We need 4,000 front flanges a year for a servo motor; each bolts the motor to its machine and carries the front shaft bearing, which must not move either way along the shaft, under 1,500 N radial load and 30 Nm of torque at about 120 °C. From the mounting face, the machine has a 130 mm bore for a j6 pilot, 3.5 mm deep, and four bolts for 12 mm holes on a 165 mm circle; the bearing, 30 by 72 by 19 mm, lies from 11 to 30 mm behind the face, and a 37 mm shaft collar follows it. The housing meets the flange at 14 mm with a 131 mm bore, sealed by a 128 by 2 mm O-ring, and an end face 143 mm square, its corners cut out by 24 mm, its X sides cut by V-grooves from y = ±17 to ±34.5, 7.5 mm deep at y = ±28, and its Y walls hollowed by four triangular voids, with corners at (±12, ±68.5), (±36, ±58) and (±36, ±68.5), that are closed at the motor's rear, with M5 threads at (±41.5, ±64) and (±64, ±41.5) and a 3 mm dowel at (0, −68.5) standing 4 mm out; the potted winding begins at 52.5 mm.

At 4,000 a year a die pays, and casting gives the deep hollow shape that would waste most of a solid block. The alloy is A380, with 0.4 mm of stock on machined faces.

Pilot, mounting face and bearing seat are turned in one holding, so they share an axis. The seat is 72.03 mm, which leaves room for retaining compound. A 63 mm shoulder stops the bearing at 30 mm, and a groove with a 15° flank takes a bevelled ring that clamps it without play.

Four pockets from the front leave a bearing hub, an outer ring and four ribs. The ribs are cored from behind, so no wall is a thick lump. A further core, 7.6 mm deep behind the rim, stays inside the outline of the housing's end face, which shuts it except at the four voids; those are closed at the motor's rear.

Side notches 8 mm deep let the 5 mm screw heads sit 3 mm below the mounting face. The 130.93 mm spigot carries an O-ring groove.

The model, in CadQuery:

```python
"""Front flange."""

import cadquery as cq
from math import acos, cos, degrees, radians, sin, sqrt, tan

SQUARE = 143
HALF = SQUARE / 2
DRAFT = 1.5
SKIM = 0.4  # stock on the machined faces of the casting
LEAD_IN = 0.5
CLEAR = {3: 3.4, 4: 4.5, 5: 5.5}  # ISO 273 clearance holes
FRAME_SCREW = (41.5, 64)  # eight M5, a pair beside each corner
DOWEL_XY = (0, -68.5)
DOWEL_D = 3
DOWEL_OUT = 4
SPIGOT_D, SPIGOT_L, SPIGOT_PLAY = 131, 11, 0.07
CORD_GROOVE_D = 128
CORD_GROOVE_W = 2.8
CORD_GROOVE_AT = 3.5
FLANGE_T, EAR_R = 14, 13
BOLT_CIRCLE, BOLT_HOLE_D = 165, 12  # IEC 60072 FF165
PILOT_D = 130
PILOT_H = 3.1
NOTCH_DEPTH, NOTCH_R, NOTCH_LIP_R = 8, 6, 3
POCKET_R, POCKET_FLOOR, POCKET_FILLET = 59, 32, 1.5
NOSE_R, HUB_R, HUB_CONE = 40, 43.5, (4, 8)
RIB_W, PAD_D, PAD_CIRCLE_R, PAD_ANGLE = 12, 7, 57, 9
EJECTOR_D, EJECTOR_DEPTH = 5, 0.4  # a pin's mark on each pad
CUP_R, CUP_END = 63, 35.5
RIB_CORE_CORNERS, RIB_CORE_DEPTH = [(40, 4.2, 2.5), (52.5, 4.2, 2), (55, 9.5, 1.5), (59.5, 9.5, 1.5)], 35
BACK_CORE_R, BACK_CORE_DEPTH, DOWEL_LAND = 66.2, 8, 5.5
BACK_CORE_SIDE, BACK_CORE_TOP = [(69.2, 17.5, 3), (63, 27, 3), (63, 31.5, 3)], (25.3, 69.2, 2)
BACK_CORE_END = [(56.2, 38.3, 7.8), (56.2, 46.4, 2.5), (46.4, 46.4, 7.1)]
FRONT_BEARING, FRONT_BEARING_AT = (30, 72, 19), 11  # 6306: bore, outside, width
FRONT_SHOULDER_D = 63
FRONT_SEAT_D = FRONT_BEARING[1] + 0.03  # H7: the outer ring is bonded in with retaining compound
BORE_RING_D, BORE_RING_T, BEVEL_W, BEVEL_ANGLE, BORE_GROOVE_D, BORE_GROOVE_UNDER = 75, 2.5, 2, 15, 76.5, 0.3


def polar(r, angle):
    return r * cos(radians(angle)), r * sin(radians(angle))


def mirrored(quarter):
    """The four quarters of an outline that is symmetric about X and Y."""
    upper = quarter + [(-x, y, r) for x, y, r in reversed(quarter)]
    return upper + [(x, -y, r) for x, y, r in reversed(upper)]


def outline(corners, plane="XY", z=0):
    """A closed wire through corners (x, y) or (x, y, radius)."""
    points = [cq.Vector(*c[:2]) for c in corners]
    path = cq.Workplane(plane, origin=(0, 0, z))
    for i, corner in enumerate(corners):
        here = points[i]
        back = (points[i - 1] - here).normalized()
        ahead = (points[(i + 1) % len(points)] - here).normalized()
        radius = corner[2] if len(corner) > 2 else 0
        half = back.getAngle(ahead) / 2
        start = here + back * (radius / tan(half))
        path = path.lineTo(start.x, start.y) if i else path.moveTo(start.x, start.y)
        if radius:
            middle = here + (back + ahead).normalized() * (radius / sin(half) - radius)
            end = here + ahead * (radius / tan(half))
            path = path.threePointArc((middle.x, middle.y), (end.x, end.y))
    return path.close()


def turned(corners):
    """Half a section through the axis, from corners (r, z), revolved."""
    return outline(corners, "XZ").revolve(360, (0, 0), (0, 1))


def lean(height, angle=DRAFT):
    return height * tan(radians(angle))


def drawn_in(corners, inset):
    """The corners (x, y, radius) of a counterclockwise outline, moved inward by inset."""
    points = [cq.Vector(*c[:2]) for c in corners]
    moved = []
    for i, (x, y, radius) in enumerate(corners):
        back = (points[i - 1] - points[i]).normalized()
        ahead = (points[(i + 1) % len(points)] - points[i]).normalized()
        step = inset if ahead.cross(back).z > 0 else -inset  # negative at a reentrant corner
        shift = (back + ahead).normalized() * (step / sin(back.getAngle(ahead) / 2))
        moved.append((x + shift.x, y + shift.y, radius - step))
    return moved


def drafted(corners, z, end, angle=DRAFT):
    """A solid with its full outline at z, narrowing towards the height end."""
    mouth = outline(corners, z=z).val()
    tip = outline(drawn_in(corners, lean(abs(end - z), angle)), z=end).val()
    return cq.Workplane(obj=cq.Solid.makeLoft([mouth, tip], True))


def drilled(d, depth):
    """A blind hole from z = 0 downward, with the point of a 140 degree drill."""
    return turned([(0, 0), (d / 2, 0), (d / 2, -depth), (0, -depth - lean(d / 2, 20))])


def frame_screws():
    a, b = FRAME_SCREW
    return [(sx * x, sy * y) for x, y in ((a, b), (b, a)) for sx in (1, -1) for sy in (1, -1)]


def bolt_holes():
    return [polar(BOLT_CIRCLE / 2, 45 + 90 * k) for k in range(4)]


def spigot_profile(face, way):
    """The turned outside of a spigot with its O-ring groove, from the joint face to the tip."""
    r, groove = (SPIGOT_D - SPIGOT_PLAY) / 2, CORD_GROOVE_D / 2
    steps = [(r, 0), (r, CORD_GROOVE_AT), (groove, CORD_GROOVE_AT), (groove, CORD_GROOVE_AT + CORD_GROOVE_W), (r, CORD_GROOVE_AT + CORD_GROOVE_W),
             (r, SPIGOT_L - 2 * LEAD_IN), (r - 4 * LEAD_IN, SPIGOT_L + 2 * LEAD_IN)]
    return [(x, face + way * z) for x, z in steps]


def flange_face_corners(half):
    """The mounting face: a square with four ears, notched for the heads of the eight screws."""
    x, y = FRAME_SCREW
    slope = x + y - NOTCH_R * sqrt(2)
    side = x + NOTCH_R
    eighth = [(half, slope - half, 1), (slope - side, side, NOTCH_R), (half, side, NOTCH_LIP_R)]
    return mirrored(eighth + [(half, half, EAR_R - HALF + half)] + [(b, a, r) for a, b, r in reversed(eighth)])


def pocket_outline(z, inset):
    """The top pocket between two ribs, their pads and the rim, with its walls drawn in by inset."""
    rib, pad, rim, r = RIB_W / 2 + inset, PAD_D / 2 + inset, POCKET_R - inset, POCKET_FILLET - inset
    reach = pad + r
    # one side, with the rib along the first axis
    u, v = polar(PAD_CIRCLE_R, PAD_ANGLE)
    rib_fillet = (u - sqrt(reach**2 - (v - rib - r) ** 2), rib + r)
    angle = PAD_ANGLE + degrees(acos((PAD_CIRCLE_R**2 + (rim - r) ** 2 - reach**2) / (2 * PAD_CIRCLE_R * (rim - r))))
    rim_fillet = polar(rim - r, angle)
    on_pad = [(u + (a - u) * pad / reach, v + (b - v) * pad / reach) for a, b in (rib_fillet, rim_fillet)]
    side = [(rib_fillet[0], rib), *on_pad, polar(rim, angle)]
    right = [((a - b) / sqrt(2), (a + b) / sqrt(2)) for a, b in side]

    path = cq.Workplane("XY", origin=(0, 0, z)).moveTo(0, rib * sqrt(2)).lineTo(*right[0])
    for point in right[1:] + [(-x, y) for x, y in reversed(right)]:
        path = path.tangentArcPoint(point, relative=False)
    return path.close().val()


def flange_pocket():
    """The top one of the four pockets between hub, pilot and ribs."""
    top = -PILOT_H - SKIM
    depth = POCKET_FLOOR - top
    foot = HUB_R + lean(POCKET_FLOOR - HUB_CONE[1])
    nose = turned([(0, top), (NOSE_R, top), (NOSE_R + lean(depth), POCKET_FLOOR), (0, POCKET_FLOOR)])
    hub = turned([(NOSE_R - 1, HUB_CONE[0] - 1), (HUB_R, HUB_CONE[1], POCKET_FILLET), (foot, POCKET_FLOOR), (NOSE_R - 1, POCKET_FLOOR)])
    pocket = cq.Solid.makeLoft([pocket_outline(top, 0), pocket_outline(POCKET_FLOOR, lean(depth))], True)
    return cq.Workplane(obj=pocket).cut(nose, clean=False).cut(hub, clean=False)


def flange_casting():
    joint, top = FLANGE_T + SKIM, -PILOT_H - SKIM
    spigot, tip = SPIGOT_D / 2 + SKIM, FLANGE_T + SPIGOT_L
    casting = drafted(mirrored([(HALF, HALF, EAR_R)]), joint, NOTCH_DEPTH)
    face = drafted(flange_face_corners(HALF - lean(joint - NOTCH_DEPTH)), NOTCH_DEPTH, -SKIM)
    casting = casting.union(face, clean=False)
    # pilot in front; spigot and cup behind
    body = turned([
        (0, top), (PILOT_D / 2 + SKIM, top), (PILOT_D / 2 + SKIM + lean(PILOT_H), -SKIM), (spigot + lean(SPIGOT_L), joint), (spigot, tip),
        (CUP_R, tip, 0.8), (CUP_R - lean(CUP_END - tip), CUP_END, 2), (0, CUP_END)])
    casting = casting.union(body, clean=False)
    pocket = flange_pocket()
    for k in range(4):
        casting = casting.cut(pocket.rotate((0, 0, 0), (0, 0, 1), 90 * k), clean=False)
    # the ribs are cored from behind
    rib_floor = CUP_END - RIB_CORE_DEPTH
    rib_core = drafted([(x, -y, r) for x, y, r in RIB_CORE_CORNERS] + RIB_CORE_CORNERS[::-1], CUP_END, rib_floor)
    for k in range(4):
        casting = casting.cut(rib_core.rotate((0, 0, 0), (0, 0, 1), 45 + 90 * k), clean=False)
    # the floors of these cores, and the upright corners between ribs and nose
    edges = casting.edges().filter(lambda e: abs(e.Center().z - rib_floor) < 0.1).vals()
    casting = cq.Workplane(obj=casting.findSolid().fillet(0.5, edges))

    core_end = joint - BACK_CORE_DEPTH
    spread = lean(BACK_CORE_DEPTH, 1)
    back_core = drafted(mirrored(BACK_CORE_SIDE + BACK_CORE_END + [(y, x, r) for x, y, r in BACK_CORE_END[-2::-1]] + [BACK_CORE_TOP]), joint, core_end, 1)
    inside = turned([(0, joint), (BACK_CORE_R, joint), (BACK_CORE_R + spread, core_end), (0, core_end)])
    dowel_land = (
        cq.Workplane("XZ", origin=(*DOWEL_XY, 0))
        .polyline([(-DOWEL_LAND / 2, joint), (DOWEL_LAND / 2, joint), (DOWEL_LAND / 2 + spread, core_end), (-DOWEL_LAND / 2 - spread, core_end)])
        .close()
        .extrude(DOWEL_LAND, both=True)
    )
    back_core = back_core.cut(inside, clean=False).cut(dowel_land, clean=False)
    casting = casting.cut(back_core, clean=False)

    ejectors = (
        cq.Workplane("XY", origin=(0, 0, top))
        .pushPoints([polar(PAD_CIRCLE_R, 45 + 90 * k + side * PAD_ANGLE) for k in range(4) for side in (1, -1)])
        .circle(EJECTOR_D / 2)
        .extrude(SKIM + EJECTOR_DEPTH)
    )
    return casting.cut(ejectors, clean=False)


def ring_bevel(r):
    """The point at r on the cone where the bevelled ring meets its groove."""
    return r, FRONT_BEARING_AT - BORE_RING_T + lean(r - BORE_RING_D / 2 + BEVEL_W, BEVEL_ANGLE)


seat, pilot, shoulder = FRONT_SEAT_D / 2, PILOT_D / 2, FRONT_BEARING_AT + FRONT_BEARING[2]
floor, flank = BORE_GROOVE_D / 2, FRONT_BEARING_AT + BORE_GROOVE_UNDER
spigot = spigot_profile(FLANGE_T, 1)
# mounting face, pilot, bearing seat and ring groove, turned in one holding
front_turning = turned([
    (0, -10), (SQUARE, -10), (SQUARE, 0), (pilot, 0), (pilot, LEAD_IN - PILOT_H), (pilot - LEAD_IN, -PILOT_H), (seat + LEAD_IN, -PILOT_H),
    (seat, LEAD_IN - PILOT_H), ring_bevel(seat), ring_bevel(floor), (floor, flank), (seat, flank),
    (seat, shoulder), (FRONT_SHOULDER_D / 2, shoulder), (FRONT_SHOULDER_D / 2, CUP_END), (0, CUP_END)])
# joint face and spigot
back_turning = turned([(SQUARE, FLANGE_T), *spigot, (SQUARE, spigot[-1][1])])
bolts = cq.Workplane("XY").pushPoints(bolt_holes()).circle(BOLT_HOLE_D / 2).extrude(FLANGE_T)
screws = cq.Workplane("XY", origin=(0, 0, NOTCH_DEPTH)).pushPoints(frame_screws()).circle(CLEAR[5] / 2).extrude(FLANGE_T)
dowel = drilled(DOWEL_D + 0.1, DOWEL_OUT + 0.5).translate((*DOWEL_XY, FLANGE_T))

flange = (
    flange_casting()
    .cut(front_turning, clean=False)
    .cut(back_turning, clean=False)
    .cut(bolts, clean=False)
    .cut(screws, clean=False)
    .cut(dowel, clean=False)
)

result = flange
```
